A survey drone has two-bladed propellers whose blades fold for transport and swing open as they spin. This is the blade for the rotors that turn clockwise, seen from above. Datum: the blade's pivot, 20 mm from the rotor's axis.

- Pivot post: 6 mm. The gap between yoke and strap is 5.6 mm, of which a slide washer takes 0.5 mm and a spring washer 0.6 mm.
- Thrust per blade: 14 N in hover at 3,600 rpm, 25 N at most at 4,900 rpm. Hover power matters most.
- Neighbouring rotors allow a tip at most 275 mm from the rotor's axis.
- All blades must match closely in mass and shape, as they are swapped in the field.
- Outdoor use, sometimes in dust.
- 300 a year.

Matching blades in a fibre-filled plastic call for a mould, even at 300 a year. PA6-GF30 is injected at the root of a two-part mould.

- **Size.** 246.5 mm from pivot to tip makes a 533 mm propeller, close to the room given, because a large disc lowers hover power.
- **Shape.** The chord peaks at 55 mm near the root and falls to 13 mm at the tip. Pitch falls from 19 to 6 degrees.
- **Edges.** The nose is round. The trailing edge is 0.9 mm at the tip and 1.2 mm where the blade is steep, so that it fills.
- **Eye.** Flat, 4.5 mm thick and 18 mm wide round a 6.2 mm hole. About 35 g at 114 mm radius pull 1,050 N at full speed: 1,050 / 53 mm² = 20 MPa.
- **Weak spot.** Beside the eye, full thrust bends the 18 x 4.5 mm root to about 65 MPa. Centrifugal pull relieves part of this; a spin test must show how much.

The part in build123d (millimetres):

```python
"""Propeller blade CW."""

import math
from build123d import *

POST_D = 6
BLADE_T = 4.5
BLADE_EYE_R = 9
BLADE_ROWS = [  # station, leading edge, chord, pitch angle, thickness
    (8, 9, 18, 0, 4.5), (16, 9.5, 21, 4, 4.5), (26, 11.5, 31, 12, 4.5), (38, 14, 45, 18, 4.5), (52, 15, 55, 19, 4.5), (70, 15, 55, 17, 4.3),
    (95, 14, 50, 14, 3.9), (125, 12.5, 44, 11.5, 3.2), (160, 10.5, 37, 9.5, 2.6), (195, 8.5, 30, 8, 2.1), (222, 7, 23, 7, 1.8), (238, 5, 18, 6, 1.6), (246.5, 2, 13, 6, 1.3)]
BLADE_CAMBER, BLADE_STEPS, BLADE_NOSE = 0.055, [0, 0.07, 0.17, 0.35, 0.56, 0.78, 1], 0.4  # the round nose, as a share of the thickness
BLADE_TAIL = (0.9, 1.2)  # the thinnest trailing edge that fills, at the tip and at the steep root
CUT = Mode.SUBTRACT


def blade_growth(row):
    """From 0 at the flat root to 1 in the aerofoil."""
    return min((row[0] - BLADE_ROWS[0][0]) / 30, 1)


def blade_line(row, hand, side):
    """Points from the nose to the trailing edge: side 1 on the back, -1 on the face, 0 midway between."""
    x, lead, chord, pitch, thick = row
    grown, points = blade_growth(row), []
    tail = BLADE_TAIL[0] + (BLADE_TAIL[1] - BLADE_TAIL[0]) * min(1, max(0, (pitch - 7) / 7))
    for s in (0, 0.04, 0.14, 0.33, 0.55, 0.78, 1):
        land = thick + grown * ((1 - s) * BLADE_NOSE * thick + s * tail - thick)
        mean = chord * ((0.3 - s) * math.tan(math.radians(pitch)) + grown * BLADE_CAMBER * 4 * s * (1 - s))
        points.append((x, hand * (lead - s * chord), mean + side * (land + (thick - land) * 2.6 * math.sqrt(s) * (1 - s)) / 2))
    return points


def blade_section(row, hand):
    back, face = blade_line(row, hand, 1), blade_line(row, hand, -1)
    middle, half = (Vector(back[0]) + Vector(face[0])) / 2, (back[0][2] - face[0][2]) / 2
    nose = [middle + Vector(0, hand * blade_growth(row) * ahead, up) * half for ahead, up in ((0, -1), (0.53, -0.6), (0.75, 0), (0.53, 0.6), (0, 1))]
    return Wire([Edge.make_spline(back, parameters=BLADE_STEPS), Edge.make_line(back[-1], face[-1]), Edge.make_spline(face, parameters=BLADE_STEPS), Edge.make_spline(nose, parameters=[0, 0.25, 0.5, 0.75, 1])])


hand = -1

with BuildPart() as blade:
    add(Solid.make_loft([blade_section(row, hand) for row in BLADE_ROWS]))
    with BuildSketch():
        Circle(BLADE_EYE_R)
        Rectangle(2 * BLADE_EYE_R, 2 * BLADE_EYE_R, align=(Align.MIN, Align.CENTER), mode=CUT)
        Rectangle(BLADE_ROWS[0][0], 2 * BLADE_EYE_R, align=(Align.MIN, Align.CENTER))
        Circle(POST_D / 2 + 0.1, mode=CUT)
    extrude(amount=BLADE_T / 2, both=True)

result = blade.part
```
